- Grip tab for the front end of an elastic hip strap that closes on a trunk belt.
- The strap is 2 mm thick and 42 mm high at its end. The tab is sewn on its outer face, level with the cut end.
- A therapist handles it at every fitting, often with the wearer already standing, so it must be easy to find and grip.
- Arms and clothing brush over it.
- One at each side of the wearer, 10 a year.

Plain fabric tape, 2 mm thick, is enough for a tab that is worked by hand and never carries the leg's loads. It is cut flat and needs no other work before sewing.

The width is the strap's own 42 mm, so the seam runs the full height of the end and nothing sticks out above or below. The length of 54 mm gives fingers something to hold.

The end at the strap's edge is square, with 2 mm corners, and lines up with the cut. The other end is rounded with 19 mm radii, nearly a half circle. It has no corner that a passing sleeve could lift.

The model, in CadQuery:

```python
"""Waist tab."""

import cadquery as cq

WEB_T = 2
WAIST_TAB = (54, 42)


def tab(length, width):
    return (
        cq.Workplane("XY")
        .box(length, width, WEB_T, centered=(False, True, False))
        .edges("|Z and <X")
        .fillet(2)
        .edges("|Z and >X")
        .fillet(width * 0.45)
    )


result = tab(*WAIST_TAB)
```
